When a robot vacuum stops, or when its dust bin is lifted out, the dirt must not fall back through the bin's inlet. Design the part that prevents this.

Datum: middle of the inlet's lower edge, on the inner face of the bin's wall. The inlet is 42 mm wide and 14 mm high, with corners of 3 mm. The polycarbonate wall round it is flat, and leans by 0.6°, its foot further into the bin. The bin's lid is 37 mm above the datum.

Air with dust, hair and crumbs comes in through the inlet, and must find it open at low suction too. The bin may be rinsed with water. There is no room for a drive or a lead. 200,000 a year.

The air itself can do the work: a thin rubber sheet hangs inside the inlet by its upper edge, lifts in the flow, and falls shut when the flow stops. A hinged plate with a spring would need more pieces and would collect hair.

The sheet is 48 × 21 mm. It overlaps the opening by 3 mm at each side, 2 mm below and 5 mm above. Of the upper strip, 4 mm are glued to the wall, and the sheet bends just below. Because the wall's foot stands further in, the hanging sheet rests against it.

At 0.5 mm it weighs about 0.6 g. Spread over the opening that is 0.006 N / 588 mm² = 10 Pa. Bending the rubber takes more. With E about 5 MPa and I = 48 × 0.5³ / 12 = 0.5 mm⁴, 100 Pa on the opening is 0.059 N, 8 mm below the bend, and lifts the lower edge, 17 mm below it, by 0.059 × 8² × (3 × 17 − 8) / (6 × 5 × 0.5) = about 11 mm. The fan gives up to 27 kPa, and a hundredth of that is 270 Pa, so even weak suction lifts it. EPDM stays supple and stands water. A flat sheet with corners of 2 mm is simply cut with a steel-rule die; a mould would bring nothing.

CAD program (FreeCAD, mm):

```python
"""Inlet flap."""

import FreeCAD as App
import Part
from FreeCAD import Vector

INLET_FLAP = (48, 21, 0.5)


def make_inlet_flap():
    """It hangs inside the inlet by its upper edge, and the air lifts it.
    Drawn flat, with y up the wall and z into the bin; the origin lies on the wall, 8.5 above the datum."""
    return soft_pad(*INLET_FLAP, 2)


def soft_pad(length, width, thick, corner):
    sheet = Part.makeBox(length, width, thick, Vector(-length / 2, -width / 2, 0))
    upright = [e for e in sheet.Edges if abs(e.CenterOfMass.z - thick / 2) < 1e-6]
    return sheet.makeFillet(corner, upright)


result = make_inlet_flap()
Part.show(result)
```
